- Half of an elbow pivot in a robot arm: one stands in each prong of a fork, and the forearm's hub turns on the pair. 800 a year.
- All distances are from the joint's middle plane.
- Taper roller bearing in the hub: bore 55, from 66 to 88.75; its inner ring is pushed toward the middle by this piece.
- Rubber lip seal in the hub: for an 80 shaft, from 97 to 107.
- Fork prong: bore 80, from 110 to 188.
- A cap on the prong's outer face has three clearance holes for M8 on a 44 circle. A shim of about 1 mm between cap and stub sets the bearing's preload.
- Load across the axis: 10 kN at rest, 30 at peak.
- Goes in from outside, through the fitted seal, and must come out again for service.

It has to slide in by hand past a seal and into a bearing, so its fits are push fits, and journal and body have long lead-ins. The journal is 54.99 mm and the body 79.98. Between them a 68 mm collar pushes on the bearing's inner ring. The body starts with a taper 2.5 mm deep and 5 long, which opens the seal's lip without cutting it.

Strength isn't critical. Even with the whole 30 kN at the tip, 30,000 × 22.75 / 16,300 mm³ gives 42 MPa at the journal's root. The seal's running face is what wears, so I turn it from tempered 42CrMo4 and grind it.

At 121 mm long it stops 1 mm short of the prong's face, which is the shim's room. Three M8 threads draw it up to the cap, and an M16 thread in the middle takes a puller.

The model, in FreeCAD:

```python
"""Pivot stub. z runs outward from its inner end, which lies 66 mm from the joint's middle plane."""

import math
import FreeCAD as App
import Part
from FreeCAD import Vector

LEAD_IN = 0.5
PUSH = 0.02
DRILL_POINT = 140
PITCH = {8: 1.25, 16: 2}

T30211_BORE, T30211_WIDTH = 55, 22.75
ELBOW_SEAL_BORE = 80
ELBOW_SHIM_WIDTH = 1
STUB_D = ELBOW_SEAL_BORE


def polar(r, angle):
    return (r * math.cos(math.radians(angle)), r * math.sin(math.radians(angle)))


def circle_of(r, count, first=0.0):
    return [polar(r, first + 360 * k / count) for k in range(count)]


def spun(points):
    """Points (r, z), revolved about z."""
    corners = [Vector(r, 0, z) for r, z in points]
    face = Part.Face(Part.makePolygon(corners + corners[:1]))
    return face.revolve(Vector(0, 0, 0), Vector(0, 0, 1), 360)


def tapped(d, depth):
    """A tapped hole's cutter, down from z = 0."""
    r, core = d / 2, (d - PITCH[d]) / 2
    deep = depth + 2 * PITCH[d]  # to the end of the drill's full diameter
    tip = deep + core / math.tan(math.radians(DRILL_POINT / 2))
    return spun([(0, 1), (r, 1), (r, -depth), (core, -depth), (core, -deep), (0, -tip)])


# radii and ends of the steps, from z = 0 up
journal_r = (T30211_BORE - PUSH / 2) / 2
shoulder_r = 68 / 2
stub_r = (STUB_D - PUSH) / 2
journal_end = T30211_WIDTH
shoulder_end = journal_end + 4.25
length = shoulder_end + 95 - ELBOW_SHIM_WIDTH

# a lead-in on each standing edge, long ones for a seal's lip or a loose ring
stub = spun([
    (0, 0),
    (journal_r - 1, 0),
    (journal_r, 2),
    (journal_r, journal_end),
    (shoulder_r - LEAD_IN, journal_end),
    (shoulder_r, journal_end + LEAD_IN),
    (shoulder_r, shoulder_end),
    (stub_r - 2.5, shoulder_end),
    (stub_r, shoulder_end + 5),
    (stub_r, length - LEAD_IN),
    (stub_r - LEAD_IN, length),
    (0, length),
])

STUB_SCREWS = circle_of(22, 3, 90)  # they draw the stub up to its cap, so that the shim between the two sets the preload

cutters = []
for spots, d, depth in (
    ([(0, 0)], 16, 28),  # puller thread
    (STUB_SCREWS, 8, 18),  # stub screws
):
    tool = tapped(d, depth)
    cutters += [tool.translated(Vector(x, y, length)) for x, y in spots]

result = stub.cut(cutters)
Part.show(result)
```
